- One of two upright walls of a robot's welded chassis; the same piece should serve left and right.
- Datum: mid-length, underside of the 3 mm floor sheet. The floor is 610 mm long, and its edge meets the wall's inner face.
- Two 30 mm pivot tubes cross both walls at x ±114.5, height 90, and two 20 mm damper shafts at x ±223.8, height 150. All are welded in.
- Motor leads pass in a 30 mm bushing near the front end, 215.8 mm from the datum, at height 33.
- A deck lies on top at height 178, held by M5 screws 17 mm outside the wall's outer face, at x ±60 and ±290.
- M4 screws for shell stays: x ±290, height 144.
- Worst load: 1.7 kN from a damper shaft, when a loaded wheel drops off a kerb.
- Splash water and salt. Light weight is wanted.
- 600 a year.

Everything here is a hole in a plane plus one ledge for the deck, so a laser-cut sheet with a single bend is enough. Mild steel of 3 mm welds readily to tubes and floor, and the whole box is powder coated afterwards. At 1.7 kN the damper shaft presses on its hole with 1,700 / (20 x 3) = 28 MPa.

The top edge is folded outward, 28 mm beyond the wall, and carries clinch nuts for the deck screws; it also stiffens the long edge. The wall's foot laps only half of the floor's thickness, which leaves an open corner for the weld to fill.

Holes for tubes and shafts are 0.3 mm over size, so they slide through both walls in the welding jig. All holes lie symmetrically about mid-length: turned round, the piece is the opposite wall. Three windows with 20 mm corners, set between the loaded holes, take out about 0.55 kg.

The model, in FreeCAD:

```python
"""Chassis side. The right one; turned about, it is the left. It laps half of the floor's edge, and the weld fills the open corner.
Drawn where it sits in the robot: z counts from the ground, 95 below the underside of the floor sheet, and y from the chassis's middle, 87 from the wall's outer face."""

import math
import FreeCAD as App
import Part
from FreeCAD import Vector

AXLE_X = 215
WHEEL_R = 127
FLOOR_Z = 92
SKIRT_Z = 282
WALL = 3
TRIM = 12
WALL_STAY_X = 290
WALL_STAY_Z = 239
STEEL, CHASSIS_X, CHASSIS_Y, CHASSIS_LIP = 3, 305, 87, 115
CHASSIS_Z = FLOOR_Z + WALL
DECK_Z = SKIRT_Z - TRIM + WALL
SIDE_WAYS = [(-285, -150, 160, 215, 20), (-65, 65, 165, 240, 20), (150, 285, 160, 215, 20)]
BUSHING_D = 30
CLEAR = {3: 3.4, 4: 4.5, 5: 5.5, 6: 6.6, 8: 8.4, 10: 10.5}
CLINCH = {4: (5.4, 7.9), 5: (6.4, 8.7)}  # hole, body


def pairs(*spots):
    """Each spot on the left and on the right."""
    return [(x, side * y) for x, y in spots for side in (-1, 1)]


DECK_SCREWS = pairs((-290, 104), (-60, 104), (60, 104), (290, 104))
WALL_STAYS = [(end * WALL_STAY_X, WALL_STAY_Z) for end in (-1, 1)]
ARM_L = 116
ARM_SLOPE = 30
ARM_RANGE = (-5, 6.5)
PIVOT_X, PIVOT_Z = AXLE_X - ARM_L * math.cos(math.radians(ARM_SLOPE)), WHEEL_R + ARM_L * math.sin(math.radians(ARM_SLOPE))
PIVOT_TUBE = 30
EYE_AT = (82, 8)
DAMPER_L, DAMPER_LEAN, DAMPER_BAR = 100, 20, 20


def polar(radius, degrees):
    return radius * math.cos(math.radians(degrees)), radius * math.sin(math.radians(degrees))


def bore(d, spots):
    """Cutters through the upright wall, at (x, z)."""
    return [Part.makeCylinder(d / 2, CHASSIS_LIP, Vector(x, 0, z), Vector(0, 1, 0)) for x, z in spots]


def folded():
    """The section of the sheet, bent at an inner radius of one thickness."""
    x, y, z = -CHASSIS_X, CHASSIS_Y + STEEL, DECK_Z - 2 * STEEL  # centre of the bend

    def bend(r):
        a, b = polar(r, 135)
        return Part.Arc(Vector(x, y - r, z), Vector(x, y + a, z + b), Vector(x, y, z + r)).toShape()

    lip = Part.makePolygon([
        Vector(x, y, DECK_Z - STEEL),
        Vector(x, CHASSIS_LIP, DECK_Z - STEEL),
        Vector(x, CHASSIS_LIP, DECK_Z),
        Vector(x, y, DECK_Z),
    ])
    upright = Part.makePolygon([
        Vector(x, CHASSIS_Y - STEEL, z),
        Vector(x, CHASSIS_Y - STEEL, CHASSIS_Z + STEEL / 2),
        Vector(x, CHASSIS_Y, CHASSIS_Z + STEEL / 2),
        Vector(x, CHASSIS_Y, z),
    ])
    return Part.Face(Part.Wire([bend(STEEL), *lip.Edges, bend(2 * STEEL), *upright.Edges]))


def on_arm(along, above=0, lift=0):
    """(x, z) of a point of a rear swing arm that is lifted by an angle."""
    (a, b), (c, d) = polar(along, lift - ARM_SLOPE), polar(above, lift - ARM_SLOPE + 90)
    return PIVOT_X + a + c, PIVOT_Z + b + d


DAMPER_TOP = tuple(a + b for a, b in zip(on_arm(*EYE_AT), polar(DAMPER_L, 90 - DAMPER_LEAN)))
LEAD_WAY = on_arm(ARM_L, 0, sum(ARM_RANGE) / 2)


def window(u0, u1, v0, v1, r):
    box = Part.makeBox(u1 - u0, CHASSIS_LIP, v1 - v0, Vector(u0, 0, v0))
    return box.makeFillet(r, [e for e in box.Edges if e.BoundBox.YLength > 1])


wall = folded().extrude(Vector(2 * CHASSIS_X, 0, 0))

cutters = []
for d, (x, z) in ((PIVOT_TUBE + 0.3, (PIVOT_X, PIVOT_Z)), (DAMPER_BAR + 0.3, DAMPER_TOP), (BUSHING_D, LEAD_WAY)):
    cutters += bore(d, [(-x, z), (x, z)])
for way in SIDE_WAYS:
    cutters.append(window(*way))
cutters += bore(CLEAR[4], WALL_STAYS)
for x, y in DECK_SCREWS:
    cutters.append(Part.makeCylinder(CLINCH[5][0] / 2, 3 * STEEL, Vector(x, y, DECK_Z - 2 * STEEL)))

result = wall.cut(cutters)
Part.show(result)
```
